- Props up a 160 mm square picture frame from behind, and folds flat against it.
- Datum: the pivot axis, level, 7 mm behind the frame's back and 96.5 mm above its bottom edge.
- Pivots: a 2.5 mm pin at each side, fixed to the leg. The leg's outer faces there are 155.6 mm apart. A 10 mm washer lies against each inner face.
- Stop: at each side a steel plate faces rearward, 5.6 mm in front of the axis. It reaches 15 mm above the axis and 11 mm in from the frame's outer side.
- Open, the frame must lean back 10 to 25 degrees.
- Folded, the leg hides behind the frame's rim and leaves the middle 138 mm square free, so the glass can come out. The rim's solid back is 11 mm wide. Two screw heads, 6 mm across, stand 1.95 mm proud of it; their centres are 66.5 mm below the axis and 4 mm in.
- Load: 10 N at the foot, pulling against the stop.
- Dry rooms, in sight, handled.
- 60,000 a year.

Two arms behind the rim and a crossbar on the table make a U, and one piece of wire gives all three. It is C10C, 3 mm, bent on a wire former and nickel plated. At 10 N, each arm sees 5 x 80 / 2.65 = 151 MPa where the round wire ends.

The arms measure 89 mm from pivot to crossbar. Folded against the screw heads, the crossbar lies about 7.6 mm above the frame's bottom edge, behind the solid rim.

Each end is pressed to a flat of 1.2 x 5.9 mm and pierced 2.6 mm for its pin, which also gives the washer a seat. The flat runs on 14 mm past the pivot as a tail. Its end is ground at 28 degrees, so that the tip meets the stop plate first, 13 mm above the axis, when the leg is 32 degrees open. The frame then leans 19.6 degrees.

The corners have an inside radius of 3 mm, one wire diameter.

The model, in FreeCAD:

```python
"""Leg. U of wire that turns about the X axis: arms toward -Y, tails toward +Y."""

from math import cos, radians, tan
import FreeCAD as App
import Part
from FreeCAD import Vector

SIZE = 160
SHEET = 1.4
PIVOT_BACK = 7
WASHER_GAP = 0.8
SHOULDER_L = SHEET + WASHER_GAP
WIRE, WIRE_R = 3, 4.5
ARM = 89
FLAT_T, FLAT_W, FLARE = 0.4 * WIRE, 1.96 * WIRE, 1.2 * WIRE  # a straight flat, centred on the wire
FLAT_BELOW, EYE_HOLE = 5.5, 2.6
TAIL = 14
OPEN, TAIL_SLANT = 32, 28  # the tails are cut on the slant, and their tips land on the faces of the bracket plates
TAIL_TIP = TAIL * tan(radians(OPEN)) - (PIVOT_BACK - SHEET) / cos(radians(OPEN))  # where the slant ends, behind the wire's axis
LEG_W = SIZE - 2 * SHOULDER_L - FLAT_T

half, neck = LEG_W / 2, -FLAT_BELOW - FLARE
slant = TAIL - (TAIL_TIP + FLAT_W / 2) / tan(radians(TAIL_SLANT))

bend_start = Vector(half, -ARM + WIRE_R, 0)
bend_end = Vector(half - WIRE_R, -ARM, 0)
bend = WIRE_R * (1 - cos(radians(45)))
bend_mid = Vector(half - bend, -ARM + bend, 0)
path = Part.Wire([
    Part.LineSegment(Vector(half, neck, 0), bend_start).toShape(),
    Part.Arc(bend_start, bend_mid, bend_end).toShape(),
    Part.LineSegment(bend_end, Vector(0, -ARM, 0)).toShape(),
])
section = Part.Wire(Part.makeCircle(WIRE / 2, Vector(half, neck, 0), Vector(0, -1, 0)))
wire = path.makePipeShell([section], True, False)

# the flare is drawn along Z, then turned to run up the arm
round_end = Part.Wire(Part.makeCircle(WIRE / 2))
flat_end = Part.makePolygon([
    Vector(-FLAT_T / 2, -FLAT_W / 2, -FLARE),
    Vector(FLAT_T / 2, -FLAT_W / 2, -FLARE),
    Vector(FLAT_T / 2, FLAT_W / 2, -FLARE),
    Vector(-FLAT_T / 2, FLAT_W / 2, -FLARE),
    Vector(-FLAT_T / 2, -FLAT_W / 2, -FLARE),
])
flare = Part.makeLoft([round_end, flat_end], True, False)
flare.rotate(Vector(0, 0, 0), Vector(1, 0, 0), 90)
flare.translate(Vector(half, neck, 0))

x = half - FLAT_T / 2
outline = Part.makePolygon([
    Vector(x, -FLAT_BELOW, -FLAT_W / 2),
    Vector(x, slant, -FLAT_W / 2),
    Vector(x, TAIL, TAIL_TIP),
    Vector(x, TAIL, FLAT_W / 2),
    Vector(x, -FLAT_BELOW, FLAT_W / 2),
    Vector(x, -FLAT_BELOW, -FLAT_W / 2),
])
flat = Part.Face(outline).extrude(Vector(FLAT_T, 0, 0))
eye = Part.makeCylinder(EYE_HOLE / 2, FLAT_T + 2, Vector(x - 1, 0, 0), Vector(1, 0, 0))
flat = flat.cut(eye)

leg = wire.fuse(flare).fuse(flat)

result = leg.fuse(leg.mirror(Vector(0, 0, 0), Vector(1, 0, 0)))
Part.show(result)
```
